- At each end of a ball collector's roller, a plastic slide bush guides the shaft in an upright slot. This part carries the bush and takes the end screw's clamping force past it.
- Datum: the shaft's end face, 17.9 mm across inside its chamfer, with an M8 thread.
- Slide bush: bore 15.9 mm, 11.8 mm long, starting at the datum. It must sit tight but must not be crushed.
- Outside: a washer 32 mm across with an 8.4 mm hole, under the head of an M8 screw.
- Clamping force: about 10 kN.
- Wet grass and fertiliser. Two per machine, 600 a year.

Plastic creeps under a screw, so the clamping force has to run through metal. A plain stainless sleeve does that, and 303 is the grade that turns easily and still stands the wet.

The length is 12 mm, 0.2 mm more than the bush, so the washer lands on steel and the bush is never squeezed. The outside is 16 mm, which holds the bush by a press fit of 0.1 mm and stays within the shaft's end face. The bore of 8.5 mm clears the M8 screw.

The smallest contact is at the end with the larger chamfer, a ring from 9.1 to 15 mm across, or 112 mm². There 10 kN makes 89 MPa, comfortably below yield. The smaller chamfer at the other end leads the sleeve into the bush.

The part in build123d (millimetres):

```python
"""Stop sleeve."""

from math import atan2, cos, tan
from build123d import *

SLOT_SLEEVE = (16, 12)
STOP_SLEEVE = [(8.5, 0, 0.3), (SLOT_SLEEVE[0], 0, 0.3), (*SLOT_SLEEVE, 0.5), (8.5, SLOT_SLEEVE[1], 0.3)]


def outline(corners, grow=0):
    """A face from corners (x, y, radius), listed anticlockwise, and grown all round."""
    runs = []
    for before, here, after in zip(corners[-1:] + corners[:-1], corners, corners[1:] + corners[:1]):
        at = Vector(here[:2])
        a, b = (at - Vector(before[:2])).normalized(), (Vector(after[:2]) - at).normalized()
        turn = atan2(a.cross(b).Z, a.dot(b))
        way, out = (1 if turn > 0 else -1), Vector(a.Y + b.Y, -a.X - b.X).normalized()
        at += out * grow / cos(turn / 2)
        r = max(here[2] + way * grow, 0) if len(here) > 2 and here[2] else 0
        reach = r * abs(tan(turn / 2))
        runs.append((at - a * reach, at - out * way * r * (1 / cos(turn / 2) - 1), at + b * reach))
    edges = []
    for run, following in zip(runs, runs[1:] + runs[:1]):
        if (run[2] - run[0]).length > 1e-6:
            edges.append(Edge.make_three_point_arc(*run))
        if (following[0] - run[2]).length > 1e-6:
            edges.append(Edge.make_line(run[2], following[0]))
    return Face(Wire(edges))


def chamfered(profile):
    """The corners (radius, z) of a turned profile (diameter, z, chamfer), with its chamfers cut."""
    points, corners = [Vector(p[0] / 2, p[1]) for p in profile], []
    for before, here, after, p in zip(points[-1:] + points[:-1], points, points[1:] + points[:1], profile):
        cut = [here + (other - here).normalized() * p[2] for other in (before, after)] if len(p) > 2 else [here]
        corners += [(c.X, c.Y) for c in cut]
    return corners


def half_section(profile):
    return Plane.XZ * outline(chamfered(profile))


profile = STOP_SLEEVE

with BuildPart() as part:
    revolve(half_section(profile), Axis.Z)

result = part.part
```
